Carriages on a positioner's linear rail must not run off its ends. We need a stop for each end, 80 a year in all. Heights are from the base plate under the rail.

- The rail's end face is 42 mm wide and 9.5 mm high. It has two M2 threads, 16 mm either side of the centreline at height 5 mm.
- The carriage's end face is 60 mm wide and reaches from 3.5 to 16 mm in height. The rail's tunnel through it is 43.2 mm wide and 10.1 mm high. The carriage should meet the stop above the rail and on both sides of it.
- Three carriages may push together with 8 N each, so 24 N, away from the rail.
- The stop must stay clear of the base plate.
- There is 6 mm of room beyond each end of the rail.
- It works in clean air at 15 to 35 °C.

A stop no larger than the rail would slip into the carriage's tunnel. This one is 45 mm wide and reaches up to 11 mm, so it overlaps the carriage's end face by 0.9 mm on each side and above. Its lower edge is 0.5 mm off the base plate, which leaves the rail alone to sit there.

It is a plain block, milled from 6061 aluminium; 80 a year would not pay for a die. At 6 mm thick it takes counterbores 2.2 mm deep for the M2 heads and keeps 3.8 mm under them.

The push tries to tip the block about its lower edge. With all 24 N at the top edge, the screws together carry 24 x 10.5/4.5 = 56 N, or 28 N each, which is little for an M2 screw.

The outer edges have 0.5 mm chamfers. Each side also has a 1.2 mm hole, 3 mm deep.

The model, in OpenSCAD:

```openscad
// End stop.

$fn = 96;

SEAT = [2.2, 4.2, 2.2];  // M2 thread: clearance hole, counterbore, its depth
STOP_T = 6;
STOP_W = 45;
STOP_Z = 0.5;
STOP_TOP = 11;
STOP_CHAMFER = 0.5;
STOP_SCREWS = [[-16, 5], [16, 5]];
STOP_PIN_D = 1.2;
STOP_PIN_X = 2;
STOP_PIN_Z = 2.5;
STOP_PIN_DEEP = 3;
eps = 0.01;

// Plate from x = 0, chamfered all round its front face
module plate() {
    height = STOP_TOP - STOP_Z;
    hull() {
        translate([0, -STOP_W / 2, STOP_Z])
            cube([STOP_T - STOP_CHAMFER, STOP_W, height]);
        translate([0, -STOP_W / 2 + STOP_CHAMFER, STOP_Z + STOP_CHAMFER])
            cube([STOP_T, STOP_W - 2 * STOP_CHAMFER, height - 2 * STOP_CHAMFER]);
    }
}

// Screw hole through the plate, counterbored from the front
module seat() {
    translate([0, 0, -eps])
        cylinder(d = SEAT[0], h = STOP_T + 2 * eps);
    translate([0, 0, STOP_T - SEAT[2]])
        cylinder(d = SEAT[1], h = SEAT[2] + eps);
}

difference() {
    plate();

    rotate([90, 0, 90])
        for (p = STOP_SCREWS)
            translate(p) seat();

    // Pin holes in both ends
    for (y = [-STOP_W / 2, STOP_W / 2])
        translate([STOP_PIN_X, y, STOP_PIN_Z])
            rotate([90, 0, 0])
                cylinder(d = STOP_PIN_D, h = 2 * STOP_PIN_DEEP, center = true);
}
```
